On a sloping console, drips and wiping water run over a touch screen that sits in a window of the plate. This part keeps them out of the electrics below. Sizes are from the window's centre, the first along the slope.

- Plate window: 166 × 294 mm, corners 2 mm.
- The screen's front fills the window. Its rear flange, 190 × 336 mm, is drawn up from behind to 0.8 mm below the plate.
- Four M4 studs at (±60, ±159) mm go through the flange.
- Fingers press on the screen all day, and it must not rock.
- IP32, mild cleaning agents.
- 200 a year.

Rocking under a finger rules out soft foam alone, and solid EPDM asks too much of the studs. A 1 mm sheet of it must be squeezed by 20 % to fit the 0.8 mm gap. Even where it spreads freely, rubber of 60 Shore A takes about 0.9 MPa, or 12.3 kN over the frame's 13 700 mm²; four M4 studs pull about 8 kN, and only near the corners. Midway along the long sides such a gasket would be barely pressed, and drips might pass.

So the sheet is soft closed-cell EPDM foam 1.5 mm thick, which also stands up to cleaning agents, and metal sets the gap. The stud holes are 10 mm wide, each round an M4 washer 0.8 mm thick and 9 mm across. The nuts clamp the flange on these washers, so that the screen can't rock. I ask the console's designer to add the four washers, which go on the studs before the screen.

At the studs the gap squeezes the foam by 47 %. That takes about 0.1 MPa, or at most 1.4 kN over the whole frame, well within the studs' 8 kN. Midway along the long sides the foam bows the plate, 3 mm of aluminium, by roughly half a millimetre, and stays squeezed by 0.1 to 0.2 mm. It still presses about 0.01 MPa there, while water standing 4 mm deep beside the glass presses 0.00004 MPa, so drips stay out.

The frame measures 188 × 334 mm outside, 1 mm inside the flange on every side. Its opening equals the window, 166 × 294 mm, so water finds no ledge to stand on beside the glass. That leaves strips 11 mm wide along the long sides and 20 mm wide at the ends. The studs pass through the wider ends, where 7 mm of foam is left between the window and each 10 mm hole. Their washers hold the gasket in place while the screen is offered up.

It is a plain flat shape, so it is cut by laser from sheet.

The model, in build123d:

```python
"""Screen gasket."""

from dataclasses import dataclass
from build123d import *

SCREEN_FOAM_T = 1.5  # soft closed-cell EPDM foam, free; washers on the studs set its gap to 0.8
SCREEN = (166, 294)
SCREEN_STUDS = (120, 318)
SCREEN_WASHER_HOLE = 10  # round an M4 washer, 9 across
METRIC = {3: (0.5, 3.4, 5.5, 6.5, 2.5), 4: (0.7, 4.5, 7, 7.6, 3), 5: (0.8, 5.5, 8.5, 10, 4), 6: (1, 6.6, 10, 11, 5), 8: (1.25, 9, 13, 14, 6),
          10: (1.5, 11, 16, 18, 8), 12: (1.75, 13.5, 18, 20, 10), 16: (2, 17.5, 24, 26, 14), 22: (1.5, 24, 33, 36, 17)}


def half_section(points):
    """(radius, z) corners from (diameter, z) or (diameter, z, chamfer)."""
    corners, out = [Vector(p[0] / 2, p[1]) for p in points], []
    for k, (p, corner) in enumerate(zip(points, corners)):
        neighbours = (corners[k - 1], corners[(k + 1) % len(corners)])
        out += [corner + (n - corner).normalized() * p[2] for n in neighbours] if len(p) > 2 else [corner]
    return [(round(v.X, 4), round(v.Y, 4)) for v in out]


def turn(points, mode=Mode.ADD, on=Plane.XY):
    """Revolves a half section about the normal of a plane."""
    with BuildSketch(Plane(on.origin, x_dir=on.x_dir, z_dir=-on.y_dir)) as section_sketch:
        Polygon(*half_section(points), align=None)
    return revolve(section_sketch.sketch, Axis(on.origin, on.z_dir), mode=mode)


def corners_of(x, y, at=(0, 0)):
    return [(at[0] + i * x / 2, at[1] + j * y / 2) for i in (-1, 1) for j in (-1, 1)]


def top(z):
    return Plane.XY.offset(z)


@dataclass
class Holes:
    """Like holes that go into a face. kind: drill, ream or tap; seat: a counterbore's diameter and depth, which begins `over` above the face."""
    face: Plane
    spots: list
    d: float
    depth: float
    kind: str = "drill"
    blind: bool = False
    seat: tuple = None
    over: float = 0
    sink: float = 0

    @property
    def core(self):
        return round(self.d - METRIC[self.d][0], 2) if self.kind == "tap" else self.d

    @property
    def core_depth(self):
        return self.depth + 2 * METRIC[self.d][0] if self.kind == "tap" else self.depth

    def places(self, lift=0):
        """Where a screw's head bears."""
        return [self.face.location * Pos(x, y, lift - (self.seat[1] if self.seat else 0)) for x, y in self.spots]

    def threads(self):
        ends = lambda x, y: [list(self.face.from_local_coords((x, y, z))) for z in (0, -self.depth)]
        return [{"male": False, "d": self.d, "pitch": METRIC[self.d][0], **dict(zip(("from", "to"), ends(x, y)))} for x, y in self.spots]


def clear(face, spots, m, depth, sunk=False):
    return Holes(face, spots, METRIC[m][1], depth, seat=(METRIC[m][3], m + 0.5) if sunk else None)


def drill(*sets):
    """Cuts sets of holes in the part that is being built."""
    for h in sets:
        mouth = [(h.seat[0], h.over), (h.seat[0], -h.seat[1]), (h.d, -h.seat[1])] if h.seat else [(h.d, h.over)]
        if h.sink:
            mouth = [(h.sink, 1), (h.sink, 0), (h.d, (h.d - h.sink) / 2)]
        foot = [(0, -h.depth)]
        if h.blind:
            foot = [(h.core, -h.depth), (h.core, -h.core_depth)] if h.kind == "tap" else []
            foot += [(0, -h.core_depth - 0.18 * h.core)]
        with BuildPart() as cutter:
            turn([(0, mouth[0][1]), *mouth, (h.d, -h.depth), *foot])
        with Locations(h.face), Locations(*h.spots):
            add(cutter.part, mode=Mode.SUBTRACT)


with BuildPart() as gasket:
    with BuildSketch():
        RectangleRounded(SCREEN[0] + 22, SCREEN[1] + 40, 3)
        RectangleRounded(*SCREEN, 2, mode=Mode.SUBTRACT)
    extrude(amount=SCREEN_FOAM_T)
    drill(Holes(top(SCREEN_FOAM_T), corners_of(*SCREEN_STUDS), SCREEN_WASHER_HOLE, SCREEN_FOAM_T))

result = gasket.part
```
